Each front outrigger of a robot's platform is a steel tube welded square to an upright plate. We need a piece that stiffens this corner from above.

Datum is the corner where the tube's top meets the plate's outer face. The tube is 100 wide, 50 high, 6 in the wall and runs 600 out. A levelling foot under it, 550 out, pushes up with at most 5 kN. The plate is 12 thick, 170 wide and rises 200 above the datum. Tube and plate share a middle plane.

Four M10 bolts hold the plate. Their heads, 16 across flats, lie 48 either side of the middle plane, at 20 and 125 above the datum, and a spanner must reach them. Tube and plate are mild steel, for indoor use.

2,000 a year in all, but integrators make them two at a time.

The foot's 5 kN bends the corner with 5·0.55 = 2.75 kN m, and the tube alone is only 50 high there. A flat web on the middle plane, 180 along the tube and 192 up the plate, raises the joint's height to 242. The bare tube then starts 370 from the foot, so its greatest moment falls by a third to 1.85 kN m, about 76 N/mm².

I cut it by laser from 12 mm S235, as thick as the plate. It welds to both neighbours, and two at a time justify no tooling. On the middle plane it leaves more than 30 mm to each bolt head for the spanner.

The long edge is sloped, since the moment falls toward the foot. Both tips end blunt, 14 wide, as a sharp tip would melt away under the weld. The top stays 8 below the plate's edge, which leaves room for the bead to run round. Corners are rounded by 2. At the datum that is too little: the tube is welded to the plate there, and a bead of 5 would hold the web about 2 off both. So this corner is cut off, 15 by 15, which clears the bead by 7.

The part in FreeCAD (millimetres):

```python
"""Gusset. The origin is on the floor under the middle of the platform; x runs out along the tube and z up.
The brief's datum corner lies at x 495, z 100, and the middle plane at y 682."""

import FreeCAD as App
import Part
from FreeCAD import Vector

TUBE = 100
FRAME_X, FRAME_Y, FRAME_Z = (-443, 517), 782, (50, 375)
RAIL_X = (FRAME_X[1] - FRAME_X[0] - TUBE) / 2
SKIN = 3
POST_WIDTH = 200
OUTRIGGER_Y = FRAME_Y - POST_WIDTH / 2
OUTRIGGER_SECTION = (100, 50, 6)
BRACKET_PLATE = 12
SIDE_X = RAIL_X + TUBE / 2
OUTRIGGER_X = SIDE_X + SKIN + BRACKET_PLATE
OUTRIGGER_TOP = FRAME_Z[0] + OUTRIGGER_SECTION[1]
radius = 2

points = [Vector(OUTRIGGER_X + x, OUTRIGGER_Y - BRACKET_PLATE / 2, OUTRIGGER_TOP + z)
          for x, z in ((15, 0), (180, 0), (180, 14), (14, 192), (0, 192), (0, 15))]  # the cut corner clears the weld between tube and plate

flat = Part.Face(Part.makePolygon(points + points[:1])).extrude(Vector(0, BRACKET_PLATE, 0))
corners = [e for e in flat.Edges if abs(e.Vertexes[0].Y - e.Vertexes[-1].Y) > BRACKET_PLATE / 2]

result = flat.makeFillet(radius, corners)
Part.show(result)
```
